At the front of our incubator, the air jacket round the chamber has an open end. This mat closes it and keeps the jacket's heat, up to 200 °C, away from the steel front frame.

Datum: the chamber's centre axis and the rear face of its front flange. The mat lies on that face. The flange bends into the chamber's wall, and the bend begins on a rounded rectangle of 574 × 614 mm, R77. The jacket, 584 × 624 mm outside, butts against the mat 12 mm behind the datum face.

Twelve M4 studs hold the flange: at x ±300 with z 0 and ±190, and at z ±320 with x 0 and ±190. They reach 9.5 mm behind the flange and carry washers 9 mm across. When hot, the flange moves up to 1 mm past the studs, and the mat goes with it.

Side, top and floor insulation stands behind the mat, 666 mm wide and 706 mm high overall. The frame's flanges are 675 mm apart, and there is 358 mm of room above the axis. 1,500 a year.

The mat touches a jacket at 200 °C and must not lead its heat to the frame. Ceramic fibre board bears that and conducts poorly. The part is a flat ring, so it is cut from 12 mm board without a mould.

Its opening is 574 × 614 mm with R77 corners, exactly where the flange begins to bend; a smaller one would ride up on the bend and leave a gap. The jacket's edge then lands 5 mm outside the opening and closes on solid board.

Outside it measures 672 × 706 mm. That fits between the frame's flanges with 1.5 mm at each side when cold and covers the front ends of the insulation behind. When hot, the chamber's flange carries the mat's sides out by about 0.8 mm, which leaves 0.7 mm. A mat 674 mm wide would have only 0.5 mm at each side when cold, and its sides would press some 0.3 mm into the frame's flanges when hot.

The 12 mm thickness also buries the studs, which reach 9.5 mm, so they cannot dig into the side insulation. Twelve holes of 11 mm surround the 9 mm washers with 1 mm to spare, just enough for the flange's movement when hot.

CAD program (build123d, mm):

```python
"""Front mat, drawn flat: z = 0 is the face on the chamber's flange and z runs to the rear.

Height is y here; the text and the studs' places call it z.
"""

from build123d import *

WIDTH = 680
THIN, THICK = 1, 1.5  # sheet gauges
ROOM_W = 560
ROOM_H = 600
ROOM_R = 70
ROOM_Z = 499
BREAK = 8
STUD_OUT = 20
MOUTH_R = 7
JACKET_H = 624
MAT = 40
COLLAR_T = 12
FOIL = 1
COLLAR_Y = THICK + BREAK + THIN
FRONT = Rot(90, 0, 0)
RIGHT, REAR, LEFT = (Rot(0, 0, angle) * FRONT for angle in (90, 180, 270))
COLLAR_AT = Pos(0, COLLAR_Y, ROOM_Z) * REAR
FLANGE_STUDS = [Pos(s * x, 0, ROOM_Z + s * z) * REAR for along in (-190, 0, 190) for s in (-1, 1)
                for x, z in ((ROOM_W / 2 + STUD_OUT, along), (along, ROOM_H / 2 + STUD_OUT))]
ON = (Align.CENTER, Align.CENTER, Align.MIN)
CUT = Mode.SUBTRACT


def disc(d, z0, z1, mode=Mode.ADD):
    with Locations((0, 0, z0)):
        Cylinder(d / 2, z1 - z0, align=ON, mode=mode)


def seen_from(origin, places):
    return Locations([origin.inverse() * p for p in places])


def pierce(origin, places, d, reach=5):
    """Holes in the piece that stands at origin."""
    with seen_from(origin, places):
        disc(d, -reach, reach, CUT)


with BuildPart() as part:
    with BuildSketch():
        RectangleRounded(WIDTH - 8, JACKET_H + 2 * (FOIL + MAT), 2)  # clear of the frame's flanges even when hot
        RectangleRounded(ROOM_W + 2 * MOUTH_R, ROOM_H + 2 * MOUTH_R, ROOM_R + MOUTH_R, mode=CUT)
    extrude(amount=COLLAR_T)
    pierce(COLLAR_AT, FLANGE_STUDS, 11, 30)

result = part.part
```
